The carriage of an inclined wheelchair lift climbs on this toothed bar, which runs under a straight steel rail 40 mm wide. Take the drive pinion's axis at the bottom landing as zero; at the top landing it is 2,180 mm further on.

- Pinion: module 4, 20 teeth, 20 degrees, axis 51 mm below the rail's underside. Its face runs from 3 mm on the wall side of the rail's middle plane to 15 mm on the other.
- An overspeed wheel with 24 teeth of the same module runs on the same teeth.
- A gear case travels with the pinion, from 185.5 mm behind its axis to 131.5 mm ahead. The bar must fill the case's end openings at both landings.

The pinion pushes with 2.5 kN, 3.25 kN at peak; the overspeed wheel can pull 3.2 kN. Leave 0.6 mm of backlash. Indoors, dry, 300 a year.

The pinion's 40 mm pitch radius puts the pitch line 11 mm below the rail. With 4 mm of tooth beyond it the bar is 15 mm high, so I take bright 15 mm square bar in S355. It lies within the pinion's face and welds well to the rail.

The case needs teeth over 2,497 mm. I use 201 pitches, 2,526 mm, and both ends fall in the middle of a gap.

The teeth are cut before welding, while the bar can still be clamped flat. They are straight-sided at 20 degrees, with gaps 0.3 mm over half a pitch as the rack's share of the backlash. At the root a tooth is 9.6 mm thick. The peak 3.25 kN at its tip, 9 mm up, bends it to about 126 MPa, so it needs no hardening for strength. The flanks are another matter: 2.5 kN on 15 mm of face presses them to about 690 MPa at the pitch line, and soft S355 bears only some 350 MPa without limit. I leave them soft because a lift makes few passes, but they can pit in time, and how long they last at full load is still open. They must be greased, and looked over for pitting at every service. Below the roots 6 mm of solid bar remains for the weld.

The model, in build123d:

```python
"""Rack, drawn teeth up; under the rail they point down.

X runs uphill from the bar's lower end, which lies 15 pitches (188.5 mm) behind the pinion's axis at the bottom landing.
Z starts at the face that is welded to the rail. Y starts at the bar's middle, 5.5 mm from the rail's middle plane, away from the wall.
"""

import math
from build123d import *

MODULE = 4
RACK_TEETH = 201
BACKLASH = 0.6
PITCH = math.pi * MODULE
RACK_W = 15
RACK_H = 15

gap = [(s * ((PITCH + BACKLASH) / 4 + z * math.tan(math.radians(20))), RACK_H - MODULE + z) for s, z in ((-1, MODULE), (-1, -1.25 * MODULE), (1, -1.25 * MODULE), (1, MODULE))]
teeth, length = [(k * PITCH + x, z) for k in range(RACK_TEETH + 1) for x, z in gap][2:-2], RACK_TEETH * PITCH
with BuildPart() as rack:
    with BuildSketch(Plane.XZ):
        Polygon((0, 0), (length, 0), (length, gap[1][1]), *teeth[::-1], (0, gap[1][1]), align=None)
    extrude(amount=RACK_W / 2, both=True)

result = rack.part
```
